- Guides the energy chain that feeds a rail-guided transfer car, on the concrete floor of a dusty indoor pit.
- Datum: the trough's middle, on its centreline.
- Connector 1,435 mm toward one end: flange 170 × 50 mm, long side across, two M8 bolts 146 mm apart.
- Chain end bracket 180 mm further in: two M8 bolts 52 mm apart across.
- The chain is 100 mm wide and 50 mm high. It lies on the centreline and may reach 1,400 mm beyond the middle on the far side in normal travel.
- The chain rolls up and down at each move of the car and must not wander sideways.
- Room: 250 mm wide and 150 mm high; the car's arm passes above.
- 20 a year.

The chain needs a flat floor and two side walls, so one sheet folded to a U does most of the job. It is 3 mm S235, laser-cut with all its holes and folded twice, with no tooling to pay for at 20 a year.

The outside width is 190 mm. Less two walls and two 5 mm bend radii, that leaves 174 mm of flat floor, just enough for the 170 mm connector flange. The walls are 90 mm high, 37 above the lying chain, so it cannot climb out as it rolls.

A length of 2,960 mm puts the ends 1,480 mm from the middle, past both the connector and the chain's farthest reach in normal travel. Three more anchor holes stand in one row, 73 mm off the centreline. The chain's edge is at 50 mm, so on the centreline it rolls past the nuts and their washers with 15 mm to spare. But the walls stand 42 mm away on each side, so between them alone the chain could wander onto the nuts. Two strips of the same 3 mm sheet, 80 mm high and 2,680 mm long, therefore stand on edge on the floor, from 1,200 mm on the connector's side of the middle to the far end. Their inner faces are 57 mm off the centreline and leave the chain 7 mm on each side. Their outer faces clear the washers by 5 mm, so a long socket still reaches the nuts. The strips are stitch-welded along their inner faces, because a torch cannot lean into the 32 mm between strip and wall. The seams have 3 mm legs, and leave the chain 4 mm at the floor. All seven holes are 9 mm, for M8 anchors.

CAD program (FreeCAD, mm):

```python
"""Cable trough."""

import FreeCAD as App
import Part
from FreeCAD import Vector

TROUGH_L, TROUGH_W, TROUGH_H, TROUGH_T, TROUGH_R = 2960, 190, 90, 3, 5
TROUGH_ANCHORS, FEED_AT = (-900, 200, 1400), -1435
STRIP_L, STRIP_H, STRIP_Y = 2680, 80, 57  # two strips keep the chain off the anchors' nuts; welded along their inner faces
PLUG_BOLTS = 146
CHAIN_LEAD = 235
ANCHOR_AT = 55
ANCHOR_BOLTS = 52
SIDES = (-1, 1)
CLEAR = {5: 5.5, 6: 6.6, 8: 9, 10: 11, 12: 13.5, 16: 17.5}  # ISO 273 clearance holes


def holes(part, z, d, points, depth):
    """Round holes in a part, from level z down."""
    return part.cut([Part.makeCylinder(d / 2, depth, Vector(x, y, z - depth)) for x, y in points])


def rounded_block(w, z, r):
    """Block of width w from level z to the trough's top, its long bottom edges rounded to r."""
    block = Part.makeBox(TROUGH_L, w, TROUGH_H - z, Vector(-TROUGH_L / 2, -w / 2, z))
    edges = [e for e in block.Edges if abs(e.CenterOfMass.z - z) < 1e-3 and abs(e.Length - TROUGH_L) < 1e-3]
    return block.makeFillet(r, edges)


FEED_BOLTS = [(s * span / 2, y) for span, y in ((PLUG_BOLTS, 0), (ANCHOR_BOLTS, CHAIN_LEAD - ANCHOR_AT)) for s in SIDES]

trough = rounded_block(TROUGH_W, 0, TROUGH_R + TROUGH_T).cut(rounded_block(TROUGH_W - 2 * TROUGH_T, TROUGH_T, TROUGH_R))
trough = holes(trough, TROUGH_T, CLEAR[8], [(x, -PLUG_BOLTS / 2) for x in TROUGH_ANCHORS] + [(FEED_AT + y, x) for x, y in FEED_BOLTS], TROUGH_T)
strips = [
    Part.makeBox(STRIP_L, TROUGH_T, STRIP_H, Vector(TROUGH_L / 2 - STRIP_L, s * (STRIP_Y + TROUGH_T / 2) - TROUGH_T / 2, TROUGH_T))
    for s in SIDES
]
trough = trough.fuse(strips).removeSplitter()

result = trough
Part.show(result)
```
